Design the threaded port through which a parts washer's tank empties. It joins a flat 1.2 mm DC01 steel floor, must leave no ridge inside that holds liquid back, and may hang at most 25 mm below the floor, where a pail stands. A DIN 910 G1/2 plug screws in from below: its flange is 26 mm across, its neck 18 mm and 3 mm long, and its thread ends 14 mm from the flange. An 18 x 2 mm O-ring under the flange seals against 160 mm of water-based cleaner. The plug is tightened to 20 N m and often removed. We need 3,000 a year.

Tightness to a thin floor calls for a welded port, so I turn it from S235 bar, which welds well; free-cutting steel would risk cracks in the seam.

A 26 mm pilot enters the floor and ends flush with its upper face. Behind it the body steps out to 30 mm, and this shoulder sets the height before welding.

The body hangs 16 mm below the floor's underside. The G1/2 thread runs right through, so the plug engages over its full 11 mm, about six turns, and 4.5 mm of wall remains around it.

The lower face is plain, for a flat ring. The 18 x 2 mm O-ring would leak here, even in a seat: the middle of its cord runs at 20 mm diameter, inside the 20.96 mm thread, so only the ring's outer 0.5 mm would lie under solid metal, and cleaner could pass it along the thread's groove.

I therefore ask the designer of the plug and its seal to replace the O-ring with a flat ring 21 x 26 x 1.5 mm, between the flange and the lower face. It should be of aramid fibre bound with nitrile rubber, as vulcanised fibre swells in water. At 20 N m the plug presses with about 5 kN on the ring's 185 mm², or 27 N/mm², which such a ring bears. It takes a set, so it must be renewed once the plug weeps. With the ring in place the plug's thread reaches from 1.5 to 12.5 mm inside the port, so its full 11 mm still engages.

The part in FreeCAD (millimetres):

```python
"""Drain boss. G1/2 port with a plain face for a flat ring; its pilot ends flush with the tank floor."""

import FreeCAD as App
import Part
from FreeCAD import Vector

THIN = 1.2
DRAIN_D = 20.96
BOSS_D, BOSS_H, BOSS_PILOT = 30, 16, 26


def turned(*profile):
    """Solid of revolution from (diameter, z) corners."""
    points = [Vector(d / 2, 0, z) for d, z in profile]
    face = Part.Face(Part.makePolygon(points + points[:1]))
    return face.revolve(Vector(0, 0, 0), Vector(0, 0, 1), 360)


boss = turned((0, THIN), (BOSS_PILOT, THIN), (BOSS_PILOT, 0), (BOSS_D, 0), (BOSS_D, 0.5 - BOSS_H), (BOSS_D - 1, -BOSS_H), (0, -BOSS_H))
bottom = Vector(0, 0, -BOSS_H)
boss = boss.cut(Part.makeCylinder(DRAIN_D / 2, BOSS_H + THIN + 1, bottom))

result = boss
Part.show(result)
```
